The shaft of a 200 W servo motor carries the rotor, two bearings and the encoder, and drives the customer's coupling. All stations are in mm rearward from the mounting face.

- Coupling: plain 14 h6, tip at -30, 26 long.
- Rubber seal for a 15 mm shaft, lip at -0.8.
- Front bearing: bore 15, from 4.5 to 15.5. It is already in its housing when the shaft enters from behind.
- Rotor core with end rings: bore 16, from 18.6 to 47.6, pressed on from behind.
- Rear bearing: bore 12, from 57.5 to 67.5, pressed on from behind.
- Encoder hub: bore 8, starting at 67.5. An M3 centre screw pulls it against the bearing, so the shaft must end before the hub's web at 71.7. An M2.5 set screw points at the axis at 70.2.

Loads: 245 N across the tip, 98 N along the axis, 2.2 N m, up to 6,000 rpm. Oil may reach the seal. The motor runs at 60,000 a year.

Bending governs, and it is mild. The front bearing carries 432 N, and the worst section is the 14 mm relief groove at 15, with 245 × 45 − 432 × 5 = 8,865 N mm: 32 × 8,865 / (π × 14³) = 33 MPa. Plain C45 is ample, and it can be induction hardened under the seal lip.

The shaft is turned from bar and ground between 60° centres at both ends, so the journals, seal land and coupling end share one axis. Reliefs 1 mm wide let the wheel run out at both bearing shoulders and at the tail.

Diameters step so that each piece reaches its seat. The seal land is 14.95 mm, so the 15 mm bearing slides over it before it meets the 15.008 mm journal. A 19 mm collar stops both the front bearing and the rotor's first ring. The core's seat is 16.05 mm with a straight knurl, for the press fit.

The tail is 7.98 mm and ends at 71.3, which leaves 0.4 mm under the hub's web. A flat 3.5 mm from the axis takes the set screw.

The part in CadQuery (millimetres):

```python
"""Shaft."""

import math
import cadquery as cq

TIP = -30
SHAFT_D, SHAFT_USABLE = 14, 26
M3 = 3
M3_CORE = 2.5
TAP_ROOM = 1.5
LEAD_IN = 0.3
SEAL_LAND_D = 14.95  # within the 15 h11 that the seal asks (DIN 3760), and under the journal, so that the bearing slides over it
FRONT_BEARING, FRONT_BEARING_AT = (15, 35, 11), 4.5  # 6202: bore, outside, width
REAR_BEARING, REAR_BEARING_AT = (12, 32, 10), 57.5  # 6201
JOURNAL_FIT = 0.008
WASHER_ROOM = 1
FRONT_BEARING_END = FRONT_BEARING_AT + FRONT_BEARING[2]
REAR_BEARING_END = REAR_BEARING_AT + REAR_BEARING[2]
SHEET, SHEETS, STACK_FROM = 0.35, 68, 21.2
STACK = SHEET * SHEETS
STACK_MIDDLE = STACK_FROM + STACK / 2
ROTOR_SHEET, ROTOR_SHEETS = 0.5, 48
CORE_BORE = 16
CORE_FIT = 0.05
BALANCE_T = 2.5
COLLAR_D, NECK_D, TAIL_D, TAIL_END, TAIL_THREAD = 19, 15.8, 8, 71.3, 7.5
TAIL_FLAT, TAIL_FLAT_FROM, TAIL_CENTRE = 3.5, 68.6, 4.6  # the set screw's flat, and the mouth of the 60 degree centre
RELIEF_W = 1  # the grinding wheel's run-out at the journals and the tail
CENTRE_D, CENTRE_MOUTH, CENTRE_DEPTH = 2, 4, 4
DIMPLE_D, DIMPLE_AT, DIMPLE_DEPTH = 1.2, 3.5, 0.3
CORE = ROTOR_SHEET * ROTOR_SHEETS
CORE_FROM = STACK_MIDDLE - CORE / 2
CORE_TO = CORE_FROM + CORE
HUB_FIT = 0.02


def tan(degrees):
    return math.tan(math.radians(degrees))


def revolved(profile):
    """A profile of (diameter, station) corners, revolved about the axis."""
    return (
        cq.Workplane("XZ")
        .polyline([(d / 2, z) for d, z in profile])
        .close()
        .revolve(360, (0, 0), (0, 1))
    )


WASHER_SEAT = FRONT_BEARING_AT - WASHER_ROOM


def shaft_profile(stock=0.0):
    """(diameter, station) from the tip to the tail; stock lies on the ground diameters."""
    end, land, tail = SHAFT_D + stock, SEAL_LAND_D + stock, TAIL_D - HUB_FIT + stock
    front, rear = FRONT_BEARING[0] + JOURNAL_FIT + stock, REAR_BEARING[0] + JOURNAL_FIT + stock
    core, step, collar = CORE_BORE + CORE_FIT, TIP + SHAFT_USABLE, CORE_FROM - BALANCE_T
    core_end, rear_end = CORE_TO + BALANCE_T, REAR_BEARING_END - LEAD_IN
    return [(SHAFT_D - 1, TIP), (end, TIP + 0.5 + stock / 2), (end, step), (land, step + 1.2), (land, WASHER_SEAT),
            (front, FRONT_BEARING_AT), (front, FRONT_BEARING_END),
            (COLLAR_D, FRONT_BEARING_END), (COLLAR_D, collar), (core, collar), (core, core_end), (NECK_D, core_end + 1), (NECK_D, REAR_BEARING_AT),
            (rear, REAR_BEARING_AT), (rear, rear_end - LEAD_IN - stock / 2), (REAR_BEARING[0] - 2 * LEAD_IN, rear_end),
            (tail, rear_end), (tail, TAIL_END - LEAD_IN - stock / 2), (TAIL_D - 2 * LEAD_IN, TAIL_END)]


RELIEFS = [(FRONT_BEARING[0] + JOURNAL_FIT, FRONT_BEARING_END - RELIEF_W / 2), (REAR_BEARING[0] + JOURNAL_FIT, REAR_BEARING_AT + RELIEF_W / 2),
           (TAIL_D - HUB_FIT, REAR_BEARING_END - LEAD_IN + RELIEF_W / 2)]

# The straight knurl under the core is drawn plain
cone = (CENTRE_MOUTH - CENTRE_D) / 2 / tan(30)
shaft = revolved([(0, TIP), *shaft_profile(), (0, TAIL_END)])
shaft = shaft.cut(revolved([(0, TIP), (CENTRE_MOUTH, TIP), (CENTRE_D, TIP + cone), (CENTRE_D, TIP + CENTRE_DEPTH), (0, TIP + CENTRE_DEPTH + 0.6)]))
for d, station in RELIEFS:
    shaft = shaft.cut(
        cq.Workplane("XZ").moveTo(d / 2, station).circle(RELIEF_W / 2).revolve(360, (0, 0), (0, 1))
    )

# tapped for the hub screw
tail_cone = (TAIL_CENTRE - M3) / 2 / tan(30)
thread_end = TAIL_END - TAIL_THREAD
shaft = shaft.cut(revolved([(0, TAIL_END), (TAIL_CENTRE, TAIL_END), (M3, TAIL_END - tail_cone), (M3, thread_end),
                            (M3_CORE, thread_end), (M3_CORE, thread_end - TAP_ROOM), (0, thread_end - TAP_ROOM)]))

shaft = shaft.cut(
    cq.Workplane("XY", origin=(0, TAIL_FLAT, TAIL_FLAT_FROM))
    .box(TAIL_D, TAIL_D, TAIL_D, centered=(True, False, False))
)
shaft = shaft.cut(
    cq.Workplane("XY", origin=(0, DIMPLE_AT, TIP)).circle(DIMPLE_D / 2).extrude(DIMPLE_DEPTH)
)

result = shaft
```
